Two of a toy quadcopter's four rotors turn anticlockwise seen from above, and this propeller is for them, 200,000 a year. It must lift 0.17 N at about 10,200 rpm and 0.25 N at 12,600 rpm, from a drive that gives 1.5 and 2.2 mN m. Heights are from the hub's foot. A steel tip, knurled to 1.3 mm across, stands 3.9 mm up from there; a bearing's face lies 0.3 mm below. A motor tower, 0.4 mm below the foot, reaches out to 12.9 mm from the axis. From 2 mm up, the guard stays outside a radius of 41 mm, and the next rotor's axis is 85 mm away. Beginners will hit things with it, and they change it by hand.

Lift costs least power with the widest disc, so the propeller takes 79 mm: 1.5 mm inside the guard's radius, and 6 mm from a like neighbour.

PP bends in a crash where a stiffer plastic would snap. It is moulded through a pin gate in the middle of the hub, so both blades fill alike and balance. A 0.25 mm dimple keeps the gate's stub below the surface.

The blades are 0.76 mm thick, the least that fills in PP. They are widest near the root, 12.8 mm at a radius of 13 mm, and narrow to 6.4 mm at 36 mm. The pitch falls from about 18° to 14° between those places. The leading edge is the high one, for anticlockwise turning.

The blade's lowest point is about 0.7 mm above the foot and sweeps outside the motor tower's reach.

The hub is 3.3 mm across. Its blind bore of 1.24 mm is 0.06 mm tight on the knurl and has a lead-in, so a thumb can start it straight.

Getting it off by hand takes a lever. The hub grips with about the 60 N that press it home. Fingers that pull 30 N under each blade, 5 mm from the hub, put 150 N mm on a root 5 mm wide and 0.76 mm thick: about 310 MPa, where PP yields near 30, so the blades would fold first. A forked steel lever is therefore asked of the designer of the box's contents. It is 2 mm thick, with a 3.6 mm slot, and its prongs reach 10 mm past the hub's middle to rest on the motor tower. A rounded ridge across them, 3.5 mm high in all, stands beside the hub when the slot is pushed home. With the blades turned across the tower, the ridge lifts them within 0.3 mm of the hub: 9 N mm, or about 19 MPa. The handle ends 40 mm from the axis, inside the guard, and takes about 12 N there.

Nothing but a letter tells the propeller from the clockwise one, its mirror image, which fits the same tip. On the wrong rotor it pushes down, and the craft tips over at take-off. So both blades have a raised A on top near the root, 3 mm tall and 0.2 mm proud. The clockwise propeller's designer is asked for a B of the same size in its place, as an A stays an A when this part is mirrored. The instructions must show which rotor takes which.

The model, in CadQuery:

```python
"""Propeller CCW."""

import math
import cadquery as cq

HUB_SEAT = 1.3
HUB_D = 3.3
HUB_HIGH = 5.0
HUB_DIMPLE = 0.2
HUB_BORE, HUB_TIGHT = 3.9, 0.06  # 60 N press it home, 0.2 clear of the bearing, as the shaft is then 0.1 down in its end float of 0.3
BLADE = [(0, 2.2, -2.2, 4.65, 4.65), (3, 2.5, -2.6, 5.0, 4.2), (7, 2.8, -5.4, 5.1, 2.8), (11, 2.9, -9.0, 5.1, 1.3), (13, 2.9, -9.9, 5.05, 0.95), (16, 2.9, -9.4, 5.0, 1.1),
         (26, 2.8, -6.7, 4.8, 2.0), (36, 2.5, -3.9, 4.5, 2.9), (38.4, 1.9, -2.9, 4.3, 3.15), (39.5, 0.6, -1.2, 3.95, 3.55)]
BLADE_T = 0.76  # the least that fills in PP
CAMBER = 0.055
MARK = [(-1.4, 0), (-0.8, 0), (-0.54, 0.7), (0.54, 0.7), (0.8, 0), (1.4, 0), (0.3, 3), (-0.3, 3)]  # an A, for anticlockwise; a B is asked for on the clockwise propeller
MARK_EYE = [(-0.36, 1.2), (0.36, 1.2), (0, 2.2)]
MARK_AT, MARK_PROUD = (12, -5), 0.2  # the middle of the letter's foot


def lean(degrees):
    return math.tan(math.radians(degrees))


def pin(d, z0, z1, draft=0.7):
    """A boss or core pin, d across at z0, that narrows toward z1 (or widens, with a negative draft)."""
    foot, way, long = cq.Vector(0, 0, z0), cq.Vector(0, 0, z1 - z0), abs(z1 - z0)
    if draft:
        return cq.Solid.makeCone(d / 2, d / 2 - long * lean(draft), long, foot, way)
    return cq.Solid.makeCylinder(d / 2, long, foot, way)


def even(rows, count):
    """Rows at even steps, on curves that pass through the given ones and never overshoot them."""
    steps = [math.hypot(b[0] - a[0], max(abs(v - u) for u, v in zip(a[1:4], b[1:4]))) for a, b in zip(rows, rows[1:])]
    rates = [[(v - u) / h for u, v in zip(a, b)] for a, b, h in zip(rows, rows[1:], steps)]
    slopes = [rates[0], *([2 * p * q / (p + q) if p * q > 0 else 0 for p, q in zip(a, b)] for a, b in zip(rates, rates[1:])), rates[-1]]
    out = []
    for i in range(count):
        s, k = i * sum(steps) / (count - 1), 0
        while k < len(steps) - 1 and s > steps[k]:
            s, k = s - steps[k], k + 1
        t, h = s / steps[k], steps[k]
        out.append([(1 + 2 * t) * (1 - t) ** 2 * a + t * (1 - t) ** 2 * h * p + t * t * (3 - 2 * t) * b + t * t * (t - 1) * h * q for a, b, p, q in zip(rows[k], rows[k + 1], slopes[k], slopes[k + 1])])
    return out


def blade_rows():
    """Both blades, from tip to tip."""
    rows = even(BLADE, 19)
    return [(-r, -trail, -lead, z_trail, z_lead) for r, lead, trail, z_lead, z_trail in rows[:0:-1]] + [tuple(r) for r in rows]


def blade_section(r, y1, y0, z1, z0):
    """A cambered plate with round edges."""
    lead, trail = cq.Vector(r, y1, z1), cq.Vector(r, y0, z0)
    along = (lead - trail).normalized()
    up = cq.Vector(1, 0, 0).cross(along)
    half = up * (BLADE_T / 2)
    nose = min(0.6, (y1 - y0) / 3)
    crown = (lead + trail) * 0.5 + up * (CAMBER * max(y1 - y0 - 4, 0))
    front, back = ([end + half, end - half] for end in (lead - along * nose, trail + along * nose))

    def edge(a, b, way):
        reach = way * (nose * 4 / 3)
        return cq.Edge.makeBezier([a, a + reach, b + reach, b])

    def side(a, b, s):
        return cq.Edge.makeBezier([a, (crown + half * s) * 2 - (a + b) * 0.5, b])

    return cq.Wire.assembleEdges([side(back[0], front[0], 1), edge(front[0], front[1], along), side(front[1], back[1], -1), edge(back[1], back[0], along * -1)])


def make_propeller_ccw():
    blades = cq.Workplane(obj=cq.Solid.makeLoft([blade_section(*row) for row in blade_rows()]))

    # A raised letter on top of each blade, which follows the blade's surface.
    letter = (
        cq.Workplane("XY", origin=(*MARK_AT, 0))
        .polyline(MARK).close()
        .polyline(MARK_EYE).close()
        .extrude(8)
        .intersect(blades.translate((0, 0, MARK_PROUD)))
    )

    return (
        blades
        .union(letter)
        .union(letter.rotate((0, 0, 0), (0, 0, 1), 180))
        .union(cq.Workplane(obj=pin(HUB_D, HUB_HIGH - 0.4, 0, draft=1)))
        .cut(cq.Workplane(obj=pin(HUB_SEAT - HUB_TIGHT, 0, HUB_BORE, draft=0)))
        .cut(cq.Workplane(obj=pin(1.0, HUB_HIGH - HUB_DIMPLE, HUB_HIGH + 1, draft=-5)))
        .cut(cq.Workplane(obj=pin(HUB_SEAT + 0.3, 0, 0.4, draft=30)))
    )


result = make_propeller_ccw()
```
